Where a carbon tail boom enters the foam fin of a model aeroplane, the foam ends in a thin rim made of two glued halves. Design the part that caps this joint.

Datum is the front face of the fin's foot, on the boom's axis, measured forward. The foot is 33 mm across there. A foam cone stands out from it, 29.9 mm across at the datum and 26.7 mm at 8 mm. The boom is 20 mm across and runs on forward; its far end is still free when this part goes on. Nothing limits the length.

In a 5 g pull-out the tail pulls with 15 N about 150 mm behind the joint, so 2.25 N m tries to open the rim. The boom's own glued seat carries the main load. The part is seen, sits in full sun, and should leave no step at the foot. 3,000 a year.

A closed ring is what keeps two glued foam halves from parting, so this is one moulded cone without a split. ASA keeps its strength and colour in sunlight.

The outside runs from 33 mm, flush with the foot, to 23.5 mm over 24 mm. That is the same slope as the foam cone, so the wall over the cone stays 1.5 mm. The mouth is 30 mm inside, which leaves 0.1 mm on the diameter for glue.

Only the first 6 mm at the small end fits the boom, with a 20.2 mm bore. A bore that ran on to the foam cone would leave plastic nearly 5 mm thick there, which would sink as it cools. Behind the short bore the ring is hollow, and a 0.6 mm fillet eases the step. The bore opens slightly toward the hollow so that it leaves the core, and its outer lip has a small bevel.

The model, in CadQuery:

```python
"""Rear collar. z = 0 is its small front end and +z points aft: the foot's front face, the brief's datum, lies at z = 24."""

import cadquery as cq

GLUE = 0.1  # room for glue round an inlaid piece
BOOM_D = 20
REAR_COLLAR = (24, 23.5, 33, 6, 8)
COLLAR_WALL = 1.5


def collar(length, small, large, bore_l, _):
    bore, step = BOOM_D / 2 + GLUE, (small + (large - small) * bore_l / length) / 2 - COLLAR_WALL
    return (
        cq.Workplane("XZ")
        .polyline([(bore + 0.4, 0), (small / 2, 0), (large / 2, length), (large / 2 - COLLAR_WALL, length), (step, bore_l), (bore + 0.08, bore_l), (bore, 0.4)])
        .close()
        .revolve(360, (0, 0, 0), (0, 1, 0))
        .edges("%CIRCLE")
        .filter(lambda e: abs(e.radius() - step) < 1e-4)
        .fillet(0.6)
    )


result = collar(*REAR_COLLAR)
```
